Job: the third wheel in a servo's reduction, fixed to a hardened pinion that drives the output. Heights are from the wheel's underside.

- Driven by a hardened 9-tooth pinion, module 0.4, 25 degrees, profile shift +0.2, at 7.8 mm centre distance, with teeth from -0.2 to 3.35 mm. The ratio is 30:9.
- Its own pinion enters from below: 10 teeth, module 0.4, 20 degrees, shift +0.4, turned down to 4.2 mm across above a shoulder at 0. It runs on a fixed pin.
- Other gears turn at -0.5 mm below and 3.35 mm above. Floats close either gap by up to 0.25 mm, and 0.25 must remain.
- 0.56 N m at stall, 14% more on a full battery; 470 rpm; greased.
- Moulded seats put the centres out by hundredths of a millimetre.
- 20,000 a year.

At stall the teeth carry 0.56 N m / 6 mm = 93 N. Between the neighbouring gears there is room for 2.85 mm of thickness with 0.5 mm above, and all of it is used. That gives 93 / (2.85 x 0.4) = 82 MPa, or about 310 with a tooth factor near 3.8. Hard-drawn phosphor bronze yields at 430 MPa and also holds a full battery's 350. A 2 mm wheel would reach 440 and fail.

The wheel is turned, broached and hobbed, with 30 teeth and a shift of -0.2 to match its driver. They are thinned by 0.06 mm so that the mesh stays free when the seats are off.

The hole repeats the pinion's tooth form, 0.04 mm tighter over the tips, so torque goes through ten flanks and not through friction. A small countersink below starts the press fit. The top has a dish 9.8 mm across and 0.25 mm deep, from which the pinion's end stands out.

CAD program (build123d, mm):

```python
"""Third wheel."""

import math
from build123d import *

MESH_1 = (0.3, 8, 29, 0.45, 20)
MESH_2 = (0.3, 10, 36, 0.2, 25)
MESH_3 = (0.4, 9, 30, 0.2, 25)
MESH_4 = (0.4, 10, 40, 0.4, 20)
BACKLASH = {MESH_1: 0.05, MESH_2: 0.06, MESH_3: 0.06, MESH_4: 0.03}


def tip_d(gear):
    module, teeth, shift, _ = gear
    return module * (teeth + 2 + 2 * shift)


def pinion_of(mesh):
    return mesh[0], mesh[1], mesh[3], mesh[4]


def wheel_of(mesh):
    return mesh[0], mesh[2], -mesh[3], mesh[4]


def polar(r, angle, centre=(0, 0)):
    return centre[0] + r * math.cos(math.radians(angle)), centre[1] + r * math.sin(math.radians(angle))


STUB_3_D = 4.2
STUB_PRESS = 0.04
STUB_MOUTH = 0.1
WHEEL_3_T = 2.85
DISH_3_D = 9.8
DISH_H = 0.25


def turned(points):
    """A half section in the XZ plane, from (radius, height) points."""
    with BuildSketch(Plane.XZ) as section:
        Polygon(*points, align=None)
    return section.sketch


def teeth_outline(gear, thinned=0.0, tip=None):
    """An involute spur gear with a tooth on +x; tip cuts the teeth down to that diameter."""
    module, teeth, shift, pressure_angle = gear
    pitch_r, alpha = module * teeth / 2, math.radians(pressure_angle)
    base_r, root_r = pitch_r * math.cos(alpha), pitch_r - module * (1.25 - shift)
    tip_r = (tip or tip_d(gear)) / 2
    thickness = module * (math.pi / 2 + 2 * shift * math.tan(alpha)) - thinned

    def half_angle(r):
        roll = math.acos(min(base_r / r, 1))
        return math.degrees(thickness / (2 * pitch_r) + math.tan(alpha) - alpha - math.tan(roll) + roll)

    foot_r = max(base_r, root_r)
    flank = (foot_r, foot_r + 0.4 * (tip_r - foot_r), tip_r)
    step = 360 / teeth
    with BuildSketch() as outline:
        with BuildLine():
            for k in range(teeth):
                a = k * step
                ThreePointArc(*[polar(r, a - half_angle(r)) for r in flank])
                ThreePointArc(*[polar(tip_r, a + side * half_angle(tip_r)) for side in (-1, 0, 1)])
                ThreePointArc(*[polar(r, a + half_angle(r)) for r in flank[::-1]])
                if foot_r > root_r:
                    for side in (-1, 1):
                        Line(*[polar(r, a + side * half_angle(foot_r)) for r in (root_r, foot_r)])
                ThreePointArc(polar(root_r, a + half_angle(root_r)), polar(root_r, a + step / 2), polar(root_r, a + step - half_angle(root_r)))
        make_face()
    return outline.sketch


def countersink(d, z, way):
    """The half section of a 90 degree countersink that is d across at height z."""
    return turned([(0, z), (d / 2, z), (0, z + way * d / 2)])


def keyed_hole(mesh, stub_d):
    """The hole that takes the stub of this mesh's pinion."""
    return teeth_outline(pinion_of(mesh), tip=stub_d - STUB_PRESS)


mesh = MESH_3
thickness = WHEEL_3_T
dish_d = DISH_3_D
keyed_mesh = MESH_4
stub_d = STUB_3_D

with BuildPart() as wheel:
    extrude(teeth_outline(wheel_of(mesh), BACKLASH[mesh]), amount=thickness)
    revolve(turned([(0, thickness), (dish_d / 2, thickness), (dish_d / 2 - DISH_H, thickness - DISH_H), (0, thickness - DISH_H)]), mode=Mode.SUBTRACT)
    extrude(keyed_hole(keyed_mesh, stub_d), amount=thickness, mode=Mode.SUBTRACT)
    revolve(countersink(stub_d + STUB_MOUTH, 0, 1), mode=Mode.SUBTRACT)

result = wheel.part
```
